- Closes the steam outlet of a pressure cooker. It is fixed in a loose weight, and that weight must open at 80 kPa.
- Zero is the top of the vent tube, whose 3.5 mm bore has a sharp edge.
- The weight's brass core has an 8.4 mm bore that ends 4.5 mm up. A 4.1 mm hole goes on from there to its top, 11 mm up.
- A cap closes the space above at 13 mm; that space is 13.9 mm across.
- The pin sets how high the weight sits, so its position along the axis must be sure.
- It carries the weight, 78 g, and light hammering as the weight dances. It must find its seat again each time, even when the weight tilts a little.
- Wet steam, food acids, scouring.
- 200,000 a year, never taken out.

A cone finds its own centre in a round bore and touches it along one circle. The area that the steam pushes on is then exactly the bore's, 9.6 mm². I use 60° between the flanks. The tip is blunt, 1.5 mm across, and reaches 1.7 mm into the bore, which guides it back.

The cone widens to a 6 mm collar, whose shoulder sits against the core 4.5 mm up. That fixes the weight's height, whatever happens in riveting. The shank fills the 4.1 mm hole, and a head 6 mm across and 1.5 mm high is formed over the core's top. It ends at 12.5 mm, half a millimetre under the cap.

Stainless 304 stands the steam and the scouring, and is soft enough to head and rivet. The blank is cold-headed with a 4 mm shank, which swells to fill the hole as it is riveted. Only the cone is ground, true to the shank, since it does the sealing.

CAD program (CadQuery, mm):

```python
"""Sealing pin, as riveted. Here z = 0 lies 24 mm below the top of the vent tube, which is at SEAT_Z."""

from math import radians, tan
import cadquery as cq

VENT_BORE = 3.5
SEAT_Z = 24
CHAMFER = 0.5
CORE_Z = (7, 28.5)
CORE_TOP = 35
PIN_HOLE = 4.1
PIN_COLLAR = 6
PIN_HEAD_D = 6
PIN_HEAD_H = 1.5
PIN_TIP_D = 1.5
PIN_CONE = 30


def turned(*points):
    """A half section of (r, z) points, revolved about z."""
    return cq.Workplane("XZ").polyline(points).close().revolve(360, (0, 0, 0), (0, 1, 0))


def pin_outline(shank):
    """The cone, which rests on the edge of the vent's bore, and the collar up to the shank."""
    def on_cone(across):
        return across / 2, SEAT_Z + (across - VENT_BORE) / 2 / tan(radians(PIN_CONE))
    tip = on_cone(PIN_TIP_D)
    return [(0, tip[1]), tip, on_cone(PIN_COLLAR), (PIN_COLLAR / 2, CORE_Z[1]), (shank / 2, CORE_Z[1])]


pin = turned(*pin_outline(PIN_HOLE), (PIN_HOLE / 2, CORE_TOP), (0, CORE_TOP))
# riveted over the core
head = cq.Workplane("XY", origin=(0, 0, CORE_TOP)).circle(PIN_HEAD_D / 2).extrude(PIN_HEAD_H)
pin = pin.union(head).faces(">Z").edges().chamfer(CHAMFER)

result = pin
```
